Keep five rollers evenly spaced round a screw 2.2 mm across, at up to about 460 rpm and with almost no load. One of these parts sits at each end of the nut, in a 5.2 seat. From the face toward the rollers, a wire ring of 4.9 inner diameter limits it 0.65 behind. The rollers end in 0.5 pins on a 3.5 pitch circle, reaching at least 0.65 past the same face. At the first end the rollers are put in singly from the centre and must stay put while the rest follow; at the second end the part is pushed over all five pins at once. The yearly need is 2,000.

Assembly shapes this ring more than load does. Its five 0.6 holes open toward the bore through throats that narrow to 0.47, so a 0.5 pin snaps outward into its hole and is held. For the other end, 0.8 countersinks on the roller side guide all five pins in together. The same ring therefore serves at both ends.

The outside is 5.1, loose in the 5.2 seat but wide enough to be caught by the wire ring. The 2.4 bore clears the screw by 0.1 all round. A thickness of 0.5 leaves 0.15 of float before the wire.

Free-cutting brass turns cleanly and runs well against the steel pins. Blanks are turned from bar, drilled in a jig and broached for the throats.

The part in CadQuery (millimetres):

```python
"""Carrier ring. Its countersunk front face goes toward the rollers."""

from math import cos, radians, sin
import cadquery as cq

SCREW_R = 1
ROLLER_R = 0.75
ROLLERS = 5
ORBIT_R = SCREW_R + ROLLER_R
CAGE_D = 5.1
CAGE_BORE = 2.4
CAGE_T = 0.5
CAGE_HOLE = 0.6
CAGE_THROAT, CAGE_MOUTH, CAGE_SINK = 0.47, 0.8, 0.8  # a pin snaps into its hole from the bore, or finds it by a countersink


def cage_throats():
    """A star whose arms taper from the carrier's bore into its holes."""
    mouth, waist = (CAGE_BORE / 2 - 0.1, CAGE_MOUTH / 2), (ORBIT_R - CAGE_HOLE / 2, CAGE_THROAT / 2)
    side = [mouth, waist, (ORBIT_R, CAGE_THROAT / 2)]
    arm = [(r, -w) for r, w in side] + side[::-1]
    angles = [radians(360 * k / ROLLERS) for k in range(ROLLERS)]
    return [(r * cos(a) - w * sin(a), r * sin(a) + w * cos(a)) for a in angles for r, w in arm]


ring = (
    cq.Workplane("XY")
    .circle(CAGE_D / 2)
    .circle(CAGE_BORE / 2)
    .extrude(-CAGE_T)
    .polarArray(ORBIT_R, 0, 360, ROLLERS)
    .cskHole(CAGE_HOLE, CAGE_SINK, 90)
)
throats = cq.Workplane("XY").polyline(cage_throats()).close().extrude(-CAGE_T)

result = ring.cut(throats)
```
